Mount a small gearmotor on the end of a worm housing, in line with the worm. It swings the thumb of a prosthetic hand; 200 a year.

Take the worm's axis and the motor's front face as datums.

**Motor:** 12 mm across, with a pilot 4 mm across and 1 mm high. Two M1.6 threads lie 4 mm from the axis, one toward the back of the hand and one toward the palm. Their cap screws have heads 3 mm across and 1.6 mm high.

**Housing:** its end face is 4 mm from the motor's. A bearing sleeve, 10.47 mm across, stands 1 mm out of it and centres the motor. The turning coupling inside needs 5 mm of clear diameter. Two M2 threads take the mounting screws: one 8.2 mm above the axis, the other 6.3 mm below it and 5.1 mm toward the palm.

**Room:** the wrist plate lies 8.5 mm below the axis.

Peak torque is 0.085 N m. It is dry and enclosed.

The sleeve is a slip fit in the housing, and only this plate keeps it in. When the thumb is knocked, the worm pushes the sleeve toward the motor with up to 200 N: the worm wheel, 9 mm in pitch radius, slips at 1.8 N m.

Two round fits must share one axis here, so the motor's pilot and the sleeve's recess are milled in one set-up from the housing's side. The plate is then faced to its 4 mm thickness. The torque is small, about 85 / 8 = 11 N at each motor screw.

The sleeve's 200 N decides the material. The line through the two M2 screws passes the axis 2.7 mm to the palm side, so the plate also presses on the housing with its edge 4.7 mm beyond that line: 200 x 2.7 / 4.7 = 115 N. The screws then hold 315 N, 171 N at the upper and 144 N at the lower, which M2 bears easily. The plate is weakest across the groove for the motor's screw heads, where 1.3 mm of thickness and, between the holes, 5.5 mm of width are left. Half the sleeve's push acts 3.4 mm below the axis, so with the screws taken as hinges the bending there is 144 x 6.3 - 100 x 3.4 = 567 N mm, and the stress 567 / (5.5 x 1.3² / 6) = 366 MPa. Aluminium 6061-T6 yields at 276 MPa and is too weak; the plate must be made of 7075-T6, which yields at about 500 MPa.

The recess is 10.5 mm across and 1 mm deep, which puts the sleeve's end 3 mm from the motor. The pilot hole is 4.03 mm.

The motor's screw heads must lie under the sleeve. A groove 3.4 mm wide runs right across the plate, 1.7 mm below the recess, and leaves 1.3 mm of metal under the heads. A 5 mm bore clears the coupling.

The outline is a ring with 1.2 mm round the recess, drawn out to the two M2 clearance holes. Its lowest edge stays 0.2 mm above the wrist plate.

CAD program (CadQuery, mm):

```python
"""Worm motor plate."""

import math
import cadquery as cq

RUN = 0.03
MOTOR_PLATE_T = 3
HEAD_ROOM = (3.4, 1.7)
RELIEF_D = 5
MOTOR_D = 12
MOTOR_PILOT = 4
MOTOR_SCREWS = [(-4, 0), (4, 0)]
SLEEVE_D = 10.5
SLEEVE_PROUD = 1
WORM_PLATE_SCREWS = [(-5.1, -6.3), (0, 8.2)]
CLEAR = {1.6: 1.8, 2: 2.2, 2.5: 2.7, 3: 3.2}


def outline(*rounds):
    """A closed wire of lines and arcs, anticlockwise round (x, y, radius)."""
    out = [
        math.degrees(math.atan2(by - ay, bx - ax) - math.acos((ra - rb) / math.hypot(bx - ax, by - ay)))
        for (ax, ay, ra), (bx, by, rb) in zip(rounds, rounds[1:] + rounds[:1])
    ]
    wire = cq.Workplane("XY")
    for k, (x, y, r) in enumerate(rounds):
        swept = (out[k] - out[k - 1]) % 360
        angles = [math.radians(out[k - 1] + swept * f) for f in (0, 0.5, 1)]
        start, middle, end = [(x + r * math.cos(a), y + r * math.sin(a)) for a in angles]
        wire = wire.lineTo(*start) if k else wire.moveTo(*start)
        wire = wire.threePointArc(middle, end)
    return wire.close()


def motor_seat(plate, thick):
    """Pilot and face screws of a gearmotor, their heads sunk clear of the bearing."""
    width, deep = HEAD_ROOM
    seat = cq.Workplane("XY", origin=(0, 0, MOTOR_PLATE_T - deep))
    return (
        plate
        .copyWorkplane(seat).slot2D(MOTOR_D + 3 + width, width).cutBlind(thick)
        .copyWorkplane(seat).circle(RELIEF_D / 2).cutBlind(thick)
        .copyWorkplane(cq.Workplane("XY")).circle((MOTOR_PILOT + RUN) / 2).cutBlind(thick)
        .pushPoints(MOTOR_SCREWS).circle(CLEAR[1.6] / 2).cutBlind(thick)
    )


thick, (lower, upper) = MOTOR_PLATE_T + SLEEVE_PROUD, WORM_PLATE_SCREWS
plate = (
    outline((*lower, 2), (0, 0, SLEEVE_D / 2 + 1.2), (*upper, 2.2), (-4, 3.5, 2.5))
    .extrude(thick)
    .copyWorkplane(cq.Workplane("XY", origin=(0, 0, MOTOR_PLATE_T)))
    .circle(SLEEVE_D / 2)
    .cutBlind(SLEEVE_PROUD)
)
plate = motor_seat(plate, thick)
plate = plate.pushPoints(WORM_PLATE_SCREWS).circle(CLEAR[2] / 2).cutBlind(thick)

result = plate
```
